- Lines the hole through which players drop the ball into a tabletop football game. This is the inner of two halves that clip together through the wall.
- The ball is 34 mm; it needs at least 3 mm to spare.
- Datum: the wall's inner face, on the hole's axis, outwards positive. Wall: 12 mm MDF, hole 44 mm.
- The outer half is a ring in the same hole, from 4.5 outwards. Its bore is 41.2 mm up to 13.2, then steps out to 42.6 mm as far as 15.5, where it ends.
- Loads: the ball, and a child's finger pushing at it.
- Indoors. 20,000 a year.

Nothing runs in this liner, so polypropylene will do, and it bends well for a snap. It is injection moulded.

The bore is 38 mm, 4 mm over the ball, with a bevel at the field end. Inside the hole the first 4 mm is 43.5 mm across, a loose fit, because the clip does the holding. Beyond that the wall thins to 1.5 mm to pass inside the ring.

The barbs are 42.2 mm across and must close by 0.5 mm a side to get through. An unbroken tube wouldn't, so twelve slits start 5 mm out and leave fingers 10.5 mm long. Twelve keeps each one about 9 mm wide and nearly flat, so it bends easily. The shoulders sit at 13.5, with 0.3 mm of play behind the ring's step.

A 49 mm flange covers the hole's edge on the field side, and the fingers end level with the ring.

The model, in CadQuery:

```python
"""Serving sleeve."""

import math
import cadquery as cq

BOARD = 12  # MDF; its oak decor foil and edge banding count as finish
BORE_DRAFT = 0.5
SERVE = dict(bore=38, flange=49, hub=3.5, play=0.25, fingers=12, land=1)
LINER_WALL, LINER_NECK, LINER_SEAT, FINGER_ROOT, LINER_FLANGE_T = 3, 1.5, 4, 5, 2.5
BARB = 0.6
BARB_L = 2
SLIT_W = 1.2
LINER_LEAD = 1.2  # the bevel at the field end of the bore


def tan(degrees):
    return math.tan(math.radians(degrees))


def turned(profile):
    """An (r, z) outline revolved about Z."""
    return cq.Workplane("XZ").polyline(profile).close().revolve(360, (0, 0, 0), (0, 1, 0))


def flange_profile(bore, flange, hub, way):
    """From the wall's face at the rim, over the flange, to the top of the hub."""
    body = bore / 2 + LINER_WALL
    return [(flange / 2, 0), (flange / 2, way * 1.5), (body + 1, way * LINER_FLANGE_T), (body + 0.5, way * hub)]


def liner_sleeve(bore, flange, hub, play, fingers, land):
    """The inner half: flange on z = 0, barbed fingers through the wall. The bore's straight land ends at their roots."""
    r, end, draft = bore / 2, BOARD + hub, (BOARD + hub - FINGER_ROOT) * tan(BORE_DRAFT + 0.05)
    neck, body = r + LINER_NECK, r + LINER_WALL - play
    seat = [(body, 0.6 * land)] if play < 0 else []  # straight where it is pressed in
    sleeve = turned([*flange_profile(bore, flange, hub, -1), (r + LINER_LEAD, -hub), (r + 0.1, 1.5 * LINER_LEAD - hub),
                     (r, FINGER_ROOT - land), (r, FINGER_ROOT), (r + draft, end), (neck - 0.3, end),
                     (neck + BARB, end - BARB_L + 0.5), (neck + BARB, end - BARB_L), (neck, end - BARB_L), (neck, LINER_SEAT),
                     (body - 0.2, LINER_SEAT), *seat, (body, 0)])
    slit = (
        cq.Workplane("XZ")
        .polyline([(-SLIT_W / 2, FINGER_ROOT), (SLIT_W / 2, FINGER_ROOT), (SLIT_W / 2 + 0.2, end), (-SLIT_W / 2 - 0.2, end)])
        .close()
        .extrude(flange, both=True)
    )
    for k in range(fingers // 2):
        sleeve = sleeve.cut(slit.rotate((0, 0, 0), (0, 0, 1), 360 / fingers * (k + 0.5)))
    return sleeve


result = liner_sleeve(**SERVE)
```
